Inner half of a walking toy's right leg, 60,000 a year. The leg swings ±8° between pelvis and boot, and the outer half is screwed to it from outside.

Measure back from the leg's middle, up from the floor and inward from the seam. The leg turns on a 10 mm tube at 14 forward, 256 up, and a 5 mm ankle pin at 14 forward, 60 up. A loose bar, 8 × 10 mm, runs inside from 256 to 60 up, on 5 mm pins at 14 back; from 125 to 200 up it lies 9.5 back. Those pins are fixed in pelvis and boot, so they move 3.9 mm up and down against the leg. The bar must not buckle.

The pelvis ends 16.8 inward. A 6 mm steel peg, 32 long, has to stick out toward it at 25 back, 256 up, with its tip 38 inward. It takes up to 350 N at 35 inward. Round it the pelvis is open, about 11 mm above and below 256 up and as far as 31 back; in there an arm's rod sits on the peg, from 25.2 to 28 inward. Beside the ankle the boot's opening is 25.1 inward. Two motor wires enter from the pelvis and leave for the boot at the shin's lower end, 13.5 forward. A 33 mm cap is glued on the knee, 161 up, and the seam holds two tabs of a plate on the thigh, at 35 forward, 220 up and at 0.5 forward, 285 up.

Beside the pelvis there is only 16.8 mm, lower down about 25, so the thigh steps back to 16.5 mm from 235 mm up and keeps its full width below. I mould the half in ABS with 2.2 mm walls.

The hip bore stands in a hub 9 mm deep; it and the ankle bore have 0.15 mm of play on a short straight land. Slots at hip and ankle let the bar's pins move. Notched ribs at three heights guide the bar and keep it from buckling.

The peg gets a 10.6 mm boss, almost 19 mm long, that reaches out to 24.7 mm. This shortens the peg's overhang to about 10 mm under load. The boss is tied to the thigh's back wall and braced by a rib along the load. It is tight at both ends. At 350 N its mouth bears about 36 MPa, close to what ABS takes, so that is the limit for a forced leg.

An 8 mm hole between the two hip pivots lets the wires in, where they move little. Five bosses take the screws.

CAD program (build123d, mm):

```python
"""Right leg inner."""

import math
from bisect import bisect
from functools import cache
from itertools import accumulate
from build123d import *

WALL, DRAFT, RIB_DRAFT, RIB_T = 2.2, 1, 0.6, 1.4
INSIDE_R, SHUT_LEAN = 1, 3.5  # the radius between two walls; the lean of a window's edge, where a mould's halves shut on each other
LIP, LIP_H = 1, 1.6  # the outer lip of a seam, and the height of the tongue behind it
FULL = 99  # a corner that is rounded as far as its sides allow
PILOT_D = 2.2
BOSS_D = 5.5
HIP_Z = 256
KNEE_Z = 161
ANKLE_Z = 60
LEG_SEAM_X = 62
FOOT_X = 67
STRIDE = 8
HIP_Y, LINK_Y, PEG_Y = -14, 14, 25  # from the middle of the leg, backward
PEG_ARM = PEG_Y - HIP_Y
PEG_TRAVEL, LINK_TRAVEL = (arm * math.sin(math.radians(STRIDE)) for arm in (PEG_ARM, LINK_Y - HIP_Y))
HIP_SHAFT = (10, 1, 99)
HIP_BOSS = 14.4
PIN_D = 5
PIN_BOSS = 9
PEG_KNURL = (3.2, 0.3)
KNURL_GRIP = 0.08
PIN_PLAY = 0.15
BORE_LAND, HIP_HUB = 2.8, 9  # the straight length of a moulded bore; the depth of the thigh's hubs
PEG_D, PEG_L, PEG_TIP, PEG_SHOULDER, PEG_BOSS = 6, 32, 24, 37.3, 10.6  # a steel peg in each leg; its tip and its boss's end from the robot's middle, which lies LEG_SEAM_X inward of the seam
CAP_D = 33
CAP_RING = 2
THIGH = [(-28, 167, 2), (-36, 184, 4), (-33.5, 285, 31), (32.5, 285, 31), (32.5, 198, 40), (19, 167, 4)]
THIGH_OUT, THIGH_IN, HIP_IN, THIGH_STEP = 34, 25.5, 16.5, (229, 235)
THIGH_CHAMFER = {1: (7, 10), -1: (7, 4.5)}  # 1 is the outer half, -1 the inner
KNEE_R, KNEE_HALF, KNEE_BAND, KNEE_BAND_RISE = 20, {1: 34.5, -1: 26}, {1: 29, -1: 17}, 0.8
SHIN = [(34, -10, 10, 27), (42, -20, 20, 29), (60, -25, 26, 29.5), (88, -24, 30, 29), (116, -28, 35, 30.5), (134, -25, 30, 29.5), (153, -15, 17, 28)]  # height, front, back, half width
SHIN_SECTIONS = 22  # of its loft, close enough for an even wall
SHIN_GUARD = [(109, -29, 11), (113, -30.5, 17), (124, -30.5, 20), (136, -27.5, 21), (146, -22.5, 21)]  # height, front, half width
PLATE_TAB_Z = 220
LEG_SCREWS = [(-6, 270, 0, 14), (-5, 229, 0, 21.5), (0, KNEE_Z, 0, 23.5), (0, 76, 0, 22), (0, 44, 0, 22)]
LINK_W, LINK_T, LINK_EYE, LINK_WAIST = 8, 10, 9.4, (9.5, 125, 200)  # waist: place behind the middle, from, to
LINK_GUIDES = [(LINK_Y, 84), (LINK_WAIST[0], 185), (LINK_Y, 240)]
WIRE_Y, HIP_WIRE_Y, WIRE_EXIT = -13.5, 1, 3.5  # the last is the half size of the shin's hole


def tan(degrees):
    return math.tan(math.radians(degrees))


def both_sides(half):
    """A list of points from the middle line outward, completed by its mirror image."""
    return [(-p[0], *p[1:]) for p in half[::-1] if p[0]] + list(half)


def oblong(x0, x1, y0, y1, radius=0):
    return [(x0, y0, radius), (x1, y0, radius), (x1, y1, radius), (x0, y1, radius)]


def outline(points, inset=0, z=0):
    """A closed line through corners (x, y) or (x, y, radius), moved inward by inset."""
    corners = [Vector(p[0], p[1], z) for p in points]
    hand = math.copysign(1, sum(a.cross(b).Z for a, b in zip(corners, corners[1:] + corners[:1])))
    bends = []
    for k, corner in enumerate(corners):
        come, go = (corner - corners[k - 1]).normalized(), (corners[(k + 1) % len(corners)] - corner).normalized()
        corner = corner + Vector(0, 0, hand).cross(come + go) * (inset / (1 + come.dot(go)))
        if len(points[k]) < 3 or not points[k][2]:
            bends.append([corner])
            continue
        radius = max(points[k][2] - inset * math.copysign(1, hand * come.cross(go).Z), 0.3)
        half = math.acos(come.dot(go)) / 2
        crown = corner + (go - come).normalized() * radius * (1 / math.cos(half) - 1)
        bends.append([corner - come * radius * math.tan(half), crown, corner + go * radius * math.tan(half)])
    edges = []
    for bend, following in zip(bends, bends[1:] + bends[:1]):
        if len(bend) == 3:
            edges.append(Edge.make_three_point_arc(*bend))
        if (following[0] - bend[-1]).length > 1e-6:
            edges.append(Edge.make_line(bend[-1], following[0]))
    return Wire(edges)


def profile(points, inset=0):
    face = Face(outline(points, inset))
    return face if face.normal_at().Z > 0 else -face


def stack(points, levels):
    """An outline carried through levels (z, inset): drafted walls and chamfers."""
    return Solid.make_loft([outline(points, inset, z) for z, inset in levels], ruled=True)


def rounded_stack(points, levels):
    """A stack whose levels (z, inset, radius) round the edge between the faces that meet there."""
    line = outline([(levels[0][0], FULL), *levels, (levels[-1][0], FULL)])  # its last two edges and its first only close it
    spans = [[outline(points, (edge @ t).Y, (edge @ t).X) for t in ((0, 1) if edge.geom_type == GeomType.LINE else (0, 0.25, 0.5, 0.75, 1))] for edge in line.order_edges()[1:-2]]
    faces = [face for wires in spans for face in Shell.make_loft(wires, ruled=len(wires) == 2).faces()]
    return Solid(Shell([*faces, Face(spans[0][0]), Face(spans[-1][-1])]))


def border(faces):
    """The edges round a patch of faces."""
    edges = [edge for face in faces for edge in face.edges()]
    return [edge for edge in edges if edges.count(edge) == 1]


def prism(points, z0, z1, draft=DRAFT, inset=0):
    """An outline at z0, extruded to z1 and narrowing by the draft (widening, if that is negative)."""
    if not draft:
        return Solid.extrude(Face(outline(points, inset, z0)), (0, 0, z1 - z0))
    return stack(points, [(z0, inset), (z1, inset + abs(z1 - z0) * tan(draft))])


def pad(points, height, chamfer, wall=0, draft=1.5, radius=0):
    """A drafted, chamfered block on the parting plane; with wall, the room in it. chamfer: (across, up); radius rounds the chamfer's edges."""
    side, (across, up) = math.copysign(1, height), chamfer
    slope = math.atan2(across, up)
    knee, top = abs(height) - up - wall * math.tan(slope / 2), abs(height) - wall
    lean = wall + knee * tan(draft)
    edges = [(side * knee, lean), (side * top, lean + (top - knee) * across / up)]
    return rounded_stack(points, [(0, wall), *((*edge, radius) for edge in edges)]) if radius else stack(points, [(0, wall), *edges])


def post(x, y, d, z0, z1, draft=0):
    """A round post or hole, d across at z0, narrowing toward z1 by the draft (widening, if that is negative)."""
    at, high = Plane((x, y, z0), x_dir=(0.6, 0.8, 0), z_dir=(0, 0, z1 - z0)), abs(z1 - z0)
    return Solid.make_cone(d / 2, d / 2 - high * tan(draft), high, at) if draft else Solid.make_cylinder(d / 2, high, at)


def rib(x0, x1, y0, y1, tip, root):
    """A rib that has these sizes at its tip and thickens toward its root."""
    return prism(oblong(x0, x1, y0, y1), tip, root, -RIB_DRAFT)


def turned(points, axis=Axis.Z):
    """A solid of revolution from corners (radius, place along the axis[, corner radius])."""
    plane = Plane(axis.position, x_dir=(0, 0, -1) if abs(axis.direction.Z) < 0.5 else (1, 0, 0), z_dir=axis.direction)
    face = Plane(plane.origin, x_dir=plane.x_dir, z_dir=-plane.y_dir) * profile(points)
    return Solid.revolve(face, 360, axis)


def united(solids):
    first, *rest = solids
    return first.fuse(*rest) if rest else first


def flowing(rows, count, lead):
    """Rows of numbers on curves through the given rows that never overshoot them, spaced along the leading columns and closer at the ends."""
    steps = [math.hypot(b[0] - a[0], max(abs(b[i] - a[i]) for i in lead)) for a, b in zip(rows, rows[1:])]
    rates = [[(v - u) / h for u, v in zip(a, b)] for a, b, h in zip(rows, rows[1:], steps)]
    slopes = [rates[0], *([2 * p * q / (p + q) if p * q > 0 else 0 for p, q in zip(a, b)] for a, b in zip(rates, rates[1:])), rates[-1]]
    run, out = [0, *accumulate(steps)], []
    for i in range(count):
        share = i / (count - 1)
        k = min(bisect(run, along := run[-1] * (share - 0.12 * math.sin(2 * math.pi * share))), len(steps)) - 1
        t, h = (along - run[k]) / steps[k], steps[k]
        out.append([(1 + 2 * t) * (1 - t) ** 2 * a + t * (1 - t) ** 2 * h * p + t * t * (3 - 2 * t) * b + t * t * (t - 1) * h * q
                    for a, b, p, q in zip(rows[k], rows[k + 1], slopes[k], slopes[k + 1])])
    return out


def sunk(table, level, wall, ring):
    """The corners (as complex numbers, clockwise) of a section at this level, one wall under the skin that the table gives."""
    levels = [row[0] for row in table]

    def skin(at):
        k = max(min(bisect(levels, at), len(table) - 1), 1)
        t = min(max((at - levels[k - 1]) / (levels[k] - levels[k - 1]), 0), 1)
        row = [a + t * (b - a) for a, b in zip(table[k - 1][1:], table[k][1:])]
        return [complex(*row[i:i + 2]) for i in range(0, len(row), 2)]

    here = skin(level)
    near = [(skin(level + wall * math.sin(a)), wall * math.cos(a)) for a in (math.pi * k / 32 for k in range(-16, 17))]
    out = []
    for k, corner in enumerate(here):
        sides = [here[(j + 1) % len(here)] - here[j] for j in (k - 1, k) if ring or 0 <= j < len(here) - 1]
        inward = [-1j * s / abs(s) for s in sides]
        depth = [max(((other[k] - corner) / n).real + rest for other, rest in near) for n in inward]
        if len(sides) == 1:
            out.append(corner + depth[0] / inward[0].real)
            continue
        middle = sum(inward) / abs(sum(inward))
        turn = inward[0] / middle
        out.append(corner + middle * complex(sum(depth) / 2 / turn.real, (depth[0] - depth[1]) / 2 * turn.imag / (turn.imag ** 2 + 0.03)))
    return out


def section(corners, rounds, ring):
    """The line through a section's corners, which are rounded over these lengths, or as far as the sides allow."""
    count, edges, ends = len(corners), [], []
    for k, corner in enumerate(corners):
        reach = [(corners[j] - corner).normalized() * min(rounds[k], 0.94 * (corners[j] - corner).length * rounds[k] / (rounds[k] + rounds[j]))
                 if rounds[k] else Vector() for j in (k - 1, (k + 1) % count)]
        ends.append((corner + reach[0], corner + reach[0] * 0.45, corner + reach[1] * 0.45, corner + reach[1]))
    for k, bend in enumerate(ends):
        if rounds[k]:
            edges.append(Edge.make_bezier(*bend))
        if ring or k < count - 1:
            edges.append(Edge.make_line(bend[-1], ends[(k + 1) % count][0]))
    return Wire(edges)


def body(rows, rounds, wall=0, side=1, creases=(), ring=False, sections=0):
    """A sculpted solid lofted through rows (level, corners); with wall, the room in it. It flows, but for creases at the levels named.
    A half shell runs along Y, and its corners (x, height) go over from the parting plane and back to it, on that side.
    A ring runs up Z from an open bottom, and its corners (x, y) go round clockwise."""
    rows = [[level, *(v for corner in corners for v in corner)] for level, corners in rows]
    breaks = [0, *(k for k, row in enumerate(rows) if row[0] in creases), len(rows) - 1]
    runs = [rows[a:b + 1] for a, b in zip(breaks, breaks[1:])]
    lead = (1, 2, 4) if ring else (1, -2)
    table = [rows[0], *(row for run in runs for row in flowing(run, 121, lead)[1:])]
    low, high = rows[0][0], rows[-1][0]
    rounds = [r and max(r - wall / 2, 0.6) for r in (rounds if ring else (0, *rounds, 0))]
    faces, wires = [], []
    for run in runs:
        a, b, first = run[0][0], run[-1][0], len(wires)
        start, end = a + wall * (a == low and not ring), b - wall * (b == high)
        for row in flowing(run, sections or (2 if len(run) == 2 else (2 if len(rows) < 9 else 3) * len(run) + 1), lead):
            level = start + (row[0] - a) * (end - start) / (b - a)
            corners = sunk(table, level, wall, ring) if wall else [complex(*row[i:i + 2]) for i in range(1, len(row), 2)]
            lean = tan(DRAFT) * (2 * (level - low) / (high - low) - 1)  # draft on the end faces
            wires.append(section([Vector(c.real, c.imag, level) if ring else Vector(c.real, level - lean * c.imag, side * c.imag) for c in corners], rounds, ring))
        faces += Shell.make_loft(wires[first:], ruled=len(run) == 2).faces()
    faces += [Face(wire if ring else wire.close()) for wire in (wires[0], wires[-1])]
    if not ring:
        faces.append(Face(Wire([e for face in faces for e in face.edges() if abs((e @ 0.3).Z) + abs((e @ 0.7).Z) < 1e-4])))
    return Solid(Shell(faces))


def lathed(x, y, points):
    """A turned feature that stands at x, y."""
    return turned(points).rotate(Axis.Z, 53).translate((x, y, 0))


def boss(x, y, seat, depth, way=1):
    return post(x, y, BOSS_D, seat, seat + way * (depth + 14), -RIB_DRAFT)


def pilot(x, y, seat, depth, way=1):
    r = PILOT_D / 2
    return lathed(x, y, [(0, seat), (r + 0.3, seat), (r, seat + way * 0.3), (r - depth * tan(RIB_DRAFT), seat + way * depth), (0, seat + way * depth)])


def pivot_hole(x, y, d, face, inner):
    """A bore with a lead-in at each end: a straight land behind the outer face, and draft from there inward."""
    way, r = math.copysign(1, inner - face), d / 2
    land = face + way * (0.4 + BORE_LAND)
    wide = r + abs(inner - land) * tan(RIB_DRAFT)
    steps = [(0, face - way), (r + 0.4, face - way), (r + 0.4, face), (r, face + way * 0.4), (r, land), (wide, inner - way * 0.7), (wide + 0.7, inner), (0, inner)]
    return lathed(x, y, steps)


def room(form, side, fittings=()):
    """The hollow of a half shell, less the bosses and ribs that stand in it."""
    hollow = united(form(side, WALL))
    return hollow.cut(*fittings) if fittings else hollow


def seam_band(form, side, outer, inner, reach):
    """A band along the seam, between two depths under the skin."""
    rim = lambda wall: united([face for solid in form(side, wall) for face in solid.faces().filter_by(Plane.XY) if abs(face.center().Z) < 1e-4])
    return [Solid.extrude(face, (0, 0, reach)) for face in rim(outer).cut(rim(inner)).faces()]


def tongue(form, side, play=0.15):
    return seam_band(form, side, LIP + play, WALL - play * 2 / 3, -side * LIP_H)


def rebate(form, side):
    return seam_band(form, side, LIP, WALL + 0.3, side * (LIP_H + 0.2))


@cache
def leg_form(side, wall=0):
    thigh = pad(THIGH, THIGH_OUT if side > 0 else -THIGH_IN, THIGH_CHAMFER[side], wall, radius=INSIDE_R * (wall == WALL))
    if side < 0:  # stepped back beside the pelvis
        step = [(-HIP_IN, 300), (-HIP_IN, THIGH_STEP[1]), (-THIGH_IN - 2, THIGH_STEP[0] - 1), (-50, THIGH_STEP[0] - 1), (-50, 300)]
        thigh = thigh.cut(Plane.ZY * prism(step, -50, 50, 0, -wall)).solid()
        if wall == WALL:  # the room's edges round the step
            thigh = thigh.fillet(INSIDE_R, border(face for face in thigh.faces() if face.normal_at().Z < -0.1 and face.bounding_box().min.Y > THIGH_STEP[0] - 5))
    off, high, r = side * (FOOT_X - LEG_SEAM_X), side * (KNEE_HALF[side] - wall), KNEE_R - wall
    knee = lathed(0, KNEE_Z, [(0, 0), (r, 0), (r - 1, high, 1.5), (0, high)])
    shin = body([(y, [(a, 0), (a + 1, w + off - 9), (a + 0.15 * (b - a), w + off), (b - 0.2 * (b - a), w + off), (b - 1, w + off - 12), (b, 0)])
                 for y, a, b, w in SHIN], (2.5, 3, 7, 7), wall, side, sections=SHIN_SECTIONS)
    guard = body([(y, [(a, 0), (a + 0.8, w + off), (-10, w + off + 1), (-9, 0)]) for y, a, w in SHIN_GUARD], (3, 1), wall, side)
    return [thigh, knee, shin, guard]


def cap_ring(x, y, face, side, d=CAP_D):
    """The ring that a cap is cemented on."""
    r = d / 2 - 1.55
    return lathed(x, y, [(r - 1.3, face - side * 0.5), (r, face - side * 0.5), (r, face + side * (CAP_RING - 0.4)), (r - 0.3, face + side * CAP_RING), (r - 1.2, face + side * CAP_RING)])


def plate_tab_places():
    """The two places on the thigh's seam that hold the plate, with Y pointing out of the leg."""
    (x0, y0, _), (x1, y1, _) = THIGH[1:3]
    return [Location((x0 + (x1 - x0) * (PLATE_TAB_Z - y0) / (y1 - y0), PLATE_TAB_Z, 0), (0, 0, 90 - math.degrees(math.atan2(x1 - x0, y1 - y0)))), Location((-0.5, y1, 0))]


def leg_openings(side):
    """Notches for the thigh plate's tabs, and the way out for the motor's lead."""
    notches = [place * prism(oblong(-3.1, 3.1, -WALL - 1, 2), -1.9, 1.9, 0) for place in plate_tab_places()]
    mouth = both_sides([(WIRE_EXIT, side * WIRE_EXIT, 1.5), (WIRE_EXIT * (1 + 2 * tan(SHUT_LEAN)), -side * WIRE_EXIT)])
    return [*notches, Pos(WIRE_Y, 0) * Plane.XZ.location * prism(mouth, -30, -44, 0)]


def link_slot(z):
    """The link's pins are fixed in the pelvis and the boot, and swing in such a slot; its ends back up the stride's stop."""
    r = PIN_D / 2
    return prism(oblong(LINK_Y - r - 0.55, LINK_Y + r + 0.25, z - LINK_TRAVEL - r - 0.2, z + LINK_TRAVEL + r + 0.2, r), -40, 40, 0)


def link_cradle(side):
    """Notched ribs guide the link and keep it from buckling. Until it is pinned, its lower eye stands on a ledge, in line with the end of the slot."""
    half, ledge, ribs = LINK_W / 2, ANKLE_Z - LINK_TRAVEL - LINK_EYE / 2 - 0.2, []
    for y, z in LINK_GUIDES:
        notch = stack(oblong(y - half - 0.55, y + half + 0.25, z - 3, z + 3), [(0, -0.9), (side * 1, -0.1), (side * (LINK_T / 2 + 0.3), 0)])
        ribs.append(rib(y - half - 4, y + half + 4, z - RIB_T / 2, z + RIB_T / 2, 0, side * 40).cut(notch))
    return [*ribs, rib(LINK_Y - half, LINK_Y + half, ledge - RIB_T, ledge, 0, side * 40)]


def leg_half(side, fittings):
    hip, ankle = THIGH_OUT if side > 0 else HIP_IN, SHIN[2][3] + side * (FOOT_X - LEG_SEAM_X)  # the faces where the pivots come out
    hub_end = side * (hip - HIP_HUB)
    hubs = [post(HIP_Y, HIP_Z, HIP_BOSS, hub_end, side * 40, -RIB_DRAFT), post(HIP_Y, ANKLE_Z, PIN_BOSS, 0, side * 40, -RIB_DRAFT)]
    band = lathed(0, KNEE_Z, [(0, 0), (KNEE_R + KNEE_BAND_RISE, 0), (KNEE_R + KNEE_BAND_RISE - KNEE_BAND[side] / KNEE_HALF[side], side * KNEE_BAND[side]), (0, side * KNEE_BAND[side])])
    with BuildPart() as half:
        add([*leg_form(side), band])
        add(room(leg_form, side, [*fittings, *hubs, *link_cradle(side)]), mode=Mode.SUBTRACT)
        add(tongue(leg_form, side) if side < 0 else rebate(leg_form, side), mode=Mode.ADD if side < 0 else Mode.SUBTRACT)
        add(cap_ring(0, KNEE_Z, side * KNEE_HALF[side], side))
        bores = [pivot_hole(HIP_Y, HIP_Z, HIP_SHAFT[0] + PIN_PLAY, side * hip, hub_end), pivot_hole(HIP_Y, ANKLE_Z, PIN_D + PIN_PLAY, side * ankle, 0)]
        add([*leg_openings(side), link_slot(ANKLE_Z), *bores], mode=Mode.SUBTRACT)
    return half.part


@cache
def make_left_leg_inner():
    head, shoulder, r = PEG_TIP + PEG_L - LEG_SEAM_X, PEG_SHOULDER - LEG_SEAM_X, (PEG_D + PEG_KNURL[1] - KNURL_GRIP) / 2
    seat = [post(PEG_Y, HIP_Z, PEG_BOSS, head, -HIP_IN, -RIB_DRAFT), rib(PEG_Y, PEG_Y + 10, HIP_Z - 3.6, HIP_Z + 3.6, head, -HIP_IN),  # the peg's boss, tied to the thigh's back
            rib(PEG_Y - 3.6, PEG_Y - 2, LINK_GUIDES[-1][1], HIP_Z + 20, head - 0.5, -HIP_IN)]  # and braced along its load
    shank = PEG_D / 2 - 0.01  # tight on the peg's shank at the boss's end, and on its knurl at the head
    bore = [(0, shoulder), (shank, shoulder), (shank, shoulder + BORE_LAND), (r, head - PEG_KNURL[0]), (r, head - 0.4), (r + 0.4, head), (0, head)]
    with BuildPart() as leg:
        add(leg_half(-1, [*(boss(*s, way=-1) for s in LEG_SCREWS), *seat]))
        add(post(PEG_Y, HIP_Z, PEG_BOSS, shoulder, 1 - HIP_IN, -RIB_DRAFT))
        add([pilot(*s, way=-1) for s in LEG_SCREWS] + [lathed(PEG_Y, HIP_Z, bore), link_slot(HIP_Z), post(HIP_WIRE_Y, HIP_Z, 8, 0, -20)], mode=Mode.SUBTRACT)
    return leg.part


piece = make_left_leg_inner()
plane = Plane.XY

with BuildPart() as twin:
    add(piece)
    mirror(about=plane, mode=Mode.REPLACE)

result = twin.part
```
